When someone tugs a motor's cables, the plugs inside must feel nothing. This part holds both jackets where they leave a small hood on the motor's side. Datum: the motor's side surface and the hood's front foot; x runs back, z outward; mm.
- Cables: two, 6 across, 9.5 apart, running along x at z 6.
- Pull: 60 N forward on each.
- Hood, inside: 29 wide; roof at z 9.8, flat over 15.4 and falling 18° to both sides; front wall from x 2.2, leaning back 27°; the room ends at x 15.3, save for a channel 15.4 wide.
- Floor: the motor's side, as far back as x 11; behind that a window 18 wide, under both cables, opens into the motor for their cores.
- The hood is screwed down last and may squeeze this part.
- Cables are threaded through before their contacts are fitted.
- Up to 90 °C, dry.
- 30,000 a year.

Screwing down the hood supplies the clamping force, so a plain rubber block is enough. EPDM stands 90 °C for years and grips a cable jacket well.

The block follows the hood's slanted front and sloping roof but when free it stands 0.9 too high and reaches 0.2 too low. The roof presses it down until it fills the room and tightens round the cables. It is 27 wide, so the rubber has 1 mm at each side to flow into. That doesn't take it all: rubber keeps its volume, and the block has about 2500 mm³ where the room has some 2300 round the cables. The other 200 must bulge out through the window, 18 × 4.3 under the block, and the channel, about 94 mm² beside the cables: 200 / (77 + 94) = 1.2 mm deep. A trial must show that the screws then still close the hood.

The bores are 5.2 for 6 mm jackets, with two ribs of 4.6 in each. At the cables' height they are about 9.8 long. A pull of 60 N then asks for 60 / (π × 6 × 9.8) = 0.32 MPa of friction, if the whole length grips. Only the front 5.7 lies over a floor, though; behind it the rubber can give way into the window. Should that front part have to hold alone, it needs 60 / (π × 6 × 5.7) = 0.56 MPa. A test must confirm the grip, with the block in its hood and over the window.

A pull also drives the block against the slanted front wall, which wedges it tighter. Both bores run straight through, so the mould's pins draw along them.

The model, in CadQuery:

```python
"""Strain relief. Drawn free: the hood's roof squeezes it until it fills the chamber, and presses its ribs into both jackets."""

import math
import cadquery as cq

CABLE_PITCH = 9.5
CABLE_H = 6
HOOD_W = 33
HOOD_H = 11.8
HOOD_TOP_W = 16
HOOD_SIDE_H = 9
HOOD_SLANT = 6
HOOD_WALL = 2
HOOD_SCREW_X = (20, 26)
HOOD_POCKET_R = 2.7
CHAMBER_L, CHANNEL_W = HOOD_SCREW_X[0] - HOOD_POCKET_R - HOOD_WALL, 15.4
GRIP_W, GRIP_BORE, GRIP_SQUEEZE = 27, 5.2, 0.9
GRIP_RIBS, GRIP_RIB_D, GRIP_RIB_W = (10.4, 11.8), 4.6, 1.2


def ribbed_bores():
    """Both cable ways of the strain relief, along x."""
    flanks = ((GRIP_BORE, -1 / 2), (GRIP_RIB_D, -1 / 6), (GRIP_RIB_D, 1 / 6), (GRIP_BORE, 1 / 2))
    ribs = [(x + part * GRIP_RIB_W, d / 2) for x in GRIP_RIBS for d, part in flanks]
    bore = (
        cq.Workplane("XY", origin=(0, 0, CABLE_H))
        .polyline([(0, 0), (0, GRIP_BORE / 2), *ribs, (CHAMBER_L, GRIP_BORE / 2), (CHAMBER_L, 0)])
        .close()
        .revolve(360, (0, 0), (1, 0))
    )
    return bore.translate((0, -CABLE_PITCH / 2, 0)).union(bore.translate((0, CABLE_PITCH / 2, 0)))


bores, roof = ribbed_bores(), HOOD_H - HOOD_WALL + GRIP_SQUEEZE
front = HOOD_WALL * math.hypot(1, HOOD_SLANT / HOOD_H)
eave = roof - (HOOD_H - HOOD_SIDE_H) * (GRIP_W - CHANNEL_W) / (HOOD_W - HOOD_TOP_W)
section = (
    cq.Workplane("YZ")
    .polyline([(-GRIP_W / 2, -1), (GRIP_W / 2, -1), (GRIP_W / 2, eave), (CHANNEL_W / 2, roof), (-CHANNEL_W / 2, roof), (-GRIP_W / 2, eave)])
    .close()
    .extrude(CHAMBER_L)
)
relief = (
    cq.Workplane("XZ")
    .polyline([(front - 0.2 * HOOD_SLANT / HOOD_H, -0.2), (CHAMBER_L - 0.2, -0.2), (CHAMBER_L - 0.2, roof), (front + roof * HOOD_SLANT / HOOD_H, roof)])
    .close()
    .extrude(GRIP_W / 2, both=True)
    .intersect(section)
    .cut(bores)
)

result = relief
```
